The job: take drive from a steel pinion to a mower's wheel axle, quietly and with little grease. Pinion: 17 teeth, module 1.5, 20°, 15 mm wide, 51 mm from the axle. Required reduction 3:1. The axle turns at 37 rpm with 6.5 N m, 13 N m at peak, both ways.

Measure along the axle from the pinion's middle plane, outboard positive:

- axle 11.96 mm in diameter;
- a 4 x 30 mm cross pin through it at +6.5;
- retaining clips with faces at −10.1 and +11.35.

Assembly is blind. The gear waits on two pegs up to 1 mm below its true place while the axle, pin already fitted, is pushed in from outboard. It has to find its way in.

20,000 a year.

Three to one from 17 teeth gives 51. Peak torque puts 13 / 0.03825 = 340 N on a tooth; at 14 mm width that is about 40 MPa, and 20 at the rated load. Acetal carries this if the tooth roots are rounded, and runs quietly against steel; wear life is to be tested. Sharp corners can double the stress there to some 80 MPa at peak, above acetal's strength of about 65. So each corner has a radius of 0.4 mm, which holds the rise to about 1.55 times: 62 MPa at peak. That margin is thin, but the sum puts the whole load on the tip of one tooth, where in fact two share it. The radius ends 0.32 mm above the root, and the pinion's tips come no nearer to the root than 0.375 mm.

The pin drives through an open slot on the outboard side. Its two ends press on the slot's walls with about 620 N each at peak, near 18 MPa, so a bar of plastic 36.5 mm long backs the slot. Bore and slot both open in 1.5 mm funnels, more than the 1 mm by which the gear hangs low.

The hub is 21.05 mm long, which leaves 0.4 mm of play between the clips.

It is injection moulded with a 3.2 mm web and six ribs on each side instead of a solid disc, which would sink and warp. The plastic enters through a diaphragm across the bore, so it shrinks evenly round the axis; the diaphragm is then drilled out.

The part in build123d (millimetres):

```python
"""Wheel gear."""

import math
from build123d import *

SIDES = (-1, 1)  # inboard, outboard
MODULE = 1.5
GEAR_TEETH = 51
GEAR_W = 14
TOOTH_ROOT_R = 0.4  # sharp corners at the root would double the stress
GEAR_Y = 134
CROSS_PIN_L = 30
CLIP_Y = (122.8, 145.35)
FUNNEL = 1.5
CUT = Mode.SUBTRACT


def tan(degrees):
    return math.tan(math.radians(degrees))


def peg(d, z0, z1, draft=0.55, mode=Mode.ADD):
    """A boss, pin or hole, d across at z0, that narrows by the draft toward z1."""
    length, plane = abs(z1 - z0), Plane((0, 0, z0), x_dir=(1, 0, 0), z_dir=(0, 0, z1 - z0))
    add(Solid.make_cone(d / 2, d / 2 - length * tan(draft), length, plane) if draft else Solid.make_cylinder(d / 2, length, plane), mode=mode)


def bore(d, z0, z1, draft=0.0):
    peg(d, z0, z1, draft, CUT)


def rib(length, width, z0, z1, draft=0.55, mode=Mode.ADD):
    """A rib, pad or slot, length by width at z0, that narrows by the draft toward z1."""
    less = 2 * abs(z1 - z0) * tan(draft)
    plane = Plane((0, 0, z0), x_dir=(1, 0, 0), z_dir=(0, 0, z1 - z0))
    with_draft = Solid.make_wedge(length, abs(z1 - z0), width, less / 2, less / 2, length - less / 2, width - less / 2)
    add(plane.location * Location((-length / 2, width / 2, 0), (90, 0, 0)) * with_draft, mode=mode)


def teeth(count, backlash):
    """The outline of an involute spur gear of 20 degrees, with a tooth on the x axis."""
    pitch = MODULE * count / 2
    base, tip, root = pitch * math.cos(math.radians(20)), pitch + MODULE, pitch - 1.25 * MODULE
    involute = lambda r: math.sqrt(max((r / base) ** 2 - 1, 0)) - math.acos(min(base / r, 1))
    half = lambda r: (math.pi * MODULE / 2 - backlash) / (2 * pitch) + involute(pitch) - involute(r)
    at = lambda r, angle: Vector(r * math.cos(angle), r * math.sin(angle))
    # The root radius touches flank and root circle; its centre lies on a parallel involute, turned by radius / base
    centre_r = root + TOOTH_ROOT_R
    turn, foot = half(centre_r) + TOOTH_ROOT_R / base, math.hypot(base, math.sqrt(centre_r ** 2 - base ** 2) - TOOTH_ROOT_R)
    corner = lambda p, q, centre: Edge.make_three_point_arc(p, centre + (p + q - centre * 2).normalized() * TOOTH_ROOT_R, q)
    radii, edges = [foot + (tip - foot) * k / 6 for k in range(7)], []
    for k in range(count):
        a, step = 2 * math.pi * k / count, 2 * math.pi / count
        edges += [Edge.make_spline([at(r, a - half(r)) for r in radii]), Edge.make_three_point_arc(at(tip, a - half(tip)), at(tip, a), at(tip, a + half(tip))),
                  Edge.make_spline([at(r, a + half(r)) for r in radii[::-1]]), corner(at(foot, a + half(foot)), at(root, a + turn), at(centre_r, a + turn)),
                  Edge.make_three_point_arc(at(root, a + turn), at(root, a + step / 2), at(root, a + step - turn)),
                  corner(at(root, a + step - turn), at(foot, a + step - half(foot)), at(centre_r, a + step - turn))]
    return Face(Wire(edges))


half, start, end = GEAR_W / 2, CLIP_Y[0] + 1.2 - GEAR_Y, CLIP_Y[1] - 0.3 - GEAR_Y
with BuildPart() as gear:
    extrude(teeth(GEAR_TEETH, 0.2), half, both=True)
    for way, hub_end in zip(SIDES, (start, end)):
        bore(66.5, way * half, way * 1.6, 2)
        peg(18.4, way * 1.6, hub_end, 1)
        with PolarLocations(21, 6):
            rib(25, 2.2, way * 1.6, way * (half - 1), 1)
    rib(9.6, CROSS_PIN_L + 6.5, 1.6, end, 1)
    for hub_end in (start, end):
        bore(12.35, hub_end, 0, 0.55)
    bore(12.2 + 2 * FUNNEL, end, end - FUNNEL, 45)
    rib(4.3, CROSS_PIN_L + 1, end, 1.4, 0.55, CUT)
    rib(4.1 + 2 * FUNNEL, CROSS_PIN_L + 0.8 + 2 * FUNNEL, end, end - FUNNEL, 45, CUT)

result = gear.part
```
